Two sliding doors on a cabinet hang from rollers on a straight rail in front of the case. Positions are from the rail's middle and its axis, which lies 21 in front of the case.

- Rollers: groove of radius 8.5, 16 across at its root; axles 16 above the axis. They run out to 575 on either side.
- Stand-offs: five steel necks, 8 across, at 0, 300 and 600 to either side and 2 below the axis. They end 23 in front of the case and are to be welded on.
- End caps: 19 across and 8 thick, each held by an M5 x 16 countersunk screw.
- Load: 343 N on one roller, anywhere.
- The case is 1350 wide.
- Indoor use, in plain view; 600 a year.

A round bar suits the rollers' groove and needs no machining along its length. Bright S235 bar, 16 across, touches the groove at its root with 0.5 less radius, so it doesn't bind, and the steel welds well.

Midway between stand-offs the worst load gives 343 x 300 / 4 / 402 = 64 MPa and a sag of about 0.3 mm.

Five holes of 8.1, 10 deep, are bored in the back, 2 below the axis. They locate the necks before welding, so the weld doesn't have to set the rail's height.

The bar is 1336 long. That carries it past the last stand-offs and, with the two caps, brings it to 1352, about the case's width. Its ends are tapped M5, with 10 of thread for the 8 of screw that passes the cap. It is powder coated after welding.

CAD program (OpenSCAD, mm):

```openscad
// Track. Its spacers are set into its back, and welded at their sides and underneath.

$fn = 96;

TRACK_D = 16;
TRACK_L = 1336;
SPACERS_A_TRACK = 5;
SPACER_PITCH = 300;
SPACER_DROP = 2;  // below the track's axis, so that the rollers' flanges pass
SPACER_SUNK = 10;
SPACER_NECK = 8;
SPACER_PLAY = 0.1;
CAP_TAP = [5, 0.8, 10, 13];  // d, pitch, thread, depth

eps = 0.01;

module tapped(d, pitch, thread, depth) {
    translate([0, 0, -eps]) {
        cylinder(d = d, h = thread + eps);
        cylinder(d = d - pitch, h = depth + eps);
    }
}

module spacer_holes() {
    for (i = [0 : SPACERS_A_TRACK - 1])
        translate([(i - (SPACERS_A_TRACK - 1) / 2) * SPACER_PITCH, TRACK_D / 2 - SPACER_SUNK, -SPACER_DROP])
            rotate([-90, 0, 0])
                cylinder(d = SPACER_NECK + SPACER_PLAY, h = SPACER_SUNK + eps);
}

module track() {
    difference() {
        rotate([0, 90, 0])
            cylinder(d = TRACK_D, h = TRACK_L, center = true);

        spacer_holes();

        for (end = [0, 1])
            mirror([end, 0, 0])
                translate([-TRACK_L / 2, 0, 0])
                    rotate([0, 90, 0])
                        tapped(CAP_TAP[0], CAP_TAP[1], CAP_TAP[2], CAP_TAP[3]);
    }
}

track();
```
